Two of these form the top and bottom of a visible frame round an upright display. Each lies in front of two upright strips, 15.9 mm wide, and is held at each crossing by one M3 screw; the screws are 108 mm apart. At the top, the edge of the display's metal rim lies 5.5 mm below the screw line and should be hidden, while the lit picture starts 11 mm below that line and must stay clear. The only load is the screws' clamping. The corners should look flush, and two pieces are needed yearly.

The inner edge has to fall between 5.5 and 11 mm from the screws. Stock flat 15.9 mm wide, drilled on its centre line, puts it at 7.9 mm. That covers the rim by 2.4 mm and leaves 3 mm to the picture. It is also the width of the uprights, so the frame looks even.

The length is 124 mm, 8 mm past each screw, which brings the ends level with the uprights' outer edges. Lapping the strips avoids mitred corners, and each screw holds both at once.

A thickness of 2 mm is enough for a piece supported at both ends that carries nothing. It is sawn from aluminium, gets two 3.4 mm holes and is left bare. Being symmetrical, it serves at the top or the bottom.

The part in CadQuery (millimetres):

```python
"""Bezel rail."""

import cadquery as cq

SIDES = (-1, 1)
SMALL = 15.875
CLEAR = {2: 2.4, 2.5: 2.9, 3: 3.4, 4: 4.5, 6: 6.6}  # ISO 273 clearance holes
BEZEL_HOLES = (108, 184)
BEZEL_T = 2

length = BEZEL_HOLES[0] + 2 * 8

result = (
    cq.Workplane("XY")
    .rect(BEZEL_T, SMALL)
    .extrude(length)
    .cut(
        cq.Workplane("YZ")
        .pushPoints([(0, length / 2 + s * BEZEL_HOLES[0] / 2) for s in SIDES])
        .circle(CLEAR[3] / 2)
        .extrude(BEZEL_T, both=True)
    )
)
```
